In a small motor, two arc magnets are glued into a steel can. Something must push them apart on one side, so that they rest against stops on the other while the glue sets. It stays in for good.

Datum: the motor's axis, with x through the middle of the gap and z = 0 at the front face. The magnets' end faces lie on radial planes at ±25° from x, between radii of 8.5 and 11.37 mm, from z = -3 to -22. The can's bore is 22.8 mm. A rotor 16.4 mm across spins inside at 6,000 rpm, and the part must never reach it, even if it comes loose.

Push each magnet with 3 to 5 N. The part goes in from the open rear end. One per motor, 100,000 motors a year.

A U of 0.8 mm spring wire fits the gap, goes in bow first and needs no die.

Each leg has a short straight, then a kink of 4 mm radius and 8 mm of straight wire. Free, the legs are kinked outward by 9°; in place they stand at 1°. That moves each tip by about 1.15 mm. Leg and half the bow together give about 3.2 N/mm, so each magnet gets 3.7 N. The bow then sees 3.7 × 13.7/0.050 = 1,000 MPa, which spring wire bears.

The U lies flat, 10.1 mm from the axis, with 1.5 mm between wire and rotor. Its bow is 9.1 mm wide outside, while the gap narrows to 7.2 mm at the magnets' inner edges. So if the bow swings inward, it jams between the magnets before it reaches the rotor.

The part in build123d (millimetres):

```python
"""Magnet spring. A U of wire, pushed in bow first. Its splayed legs press the magnets against the can's flutes while their glue sets.

Drawn as it stands in place, with the bow toward +z. The origin is the centre of the bow's arc, at x = 10.12 and z = -7.17 from the motor's datum.
"""

from math import cos, radians, sin
from build123d import *

RUN = 0.03  # the wire's tips are drawn so much into the magnets' end faces, on which they press
CAN_D = 24.4
CAN_T = 0.8
MAGNET_ARC = 130
SPRING_WIRE, SPRING_SHANK, SPRING_LEG, SPRING_KINK_R = 0.8, 1.5, 8, 4
SPRING_SPLAY = 1
CAN_BORE = CAN_D - 2 * CAN_T
GAP_ANGLE = 90 - MAGNET_ARC / 2
SPRING_R = (CAN_BORE - SPRING_WIRE) / 2
SPRING_ANGLE = radians(GAP_ANGLE) - (SPRING_WIRE / 2 - RUN) / SPRING_R
SPRING_SPREAD = SPRING_R * sin(SPRING_ANGLE)
SPRING_BOW = SPRING_SPREAD - SPRING_LEG * sin(radians(SPRING_SPLAY)) - SPRING_KINK_R * (1 - cos(radians(SPRING_SPLAY)))

with BuildPart() as spring:
    with BuildLine(Plane.YZ) as path:
        ThreePointArc((SPRING_BOW, 0), (0, SPRING_BOW), (-SPRING_BOW, 0))
        for side in (1, -1):
            Line((side * SPRING_BOW, 0), (side * SPRING_BOW, -SPRING_SHANK))
            kink = JernArc((side * SPRING_BOW, -SPRING_SHANK), (0, -1), SPRING_KINK_R, side * SPRING_SPLAY)
            PolarLine(kink @ 1, SPRING_LEG, side * SPRING_SPLAY - 90)
    wire = path.wire()
    with BuildSketch(Plane(origin=wire @ 0, z_dir=wire % 0)):
        Circle(SPRING_WIRE / 2)
    sweep(path=wire)

result = spring.part
```
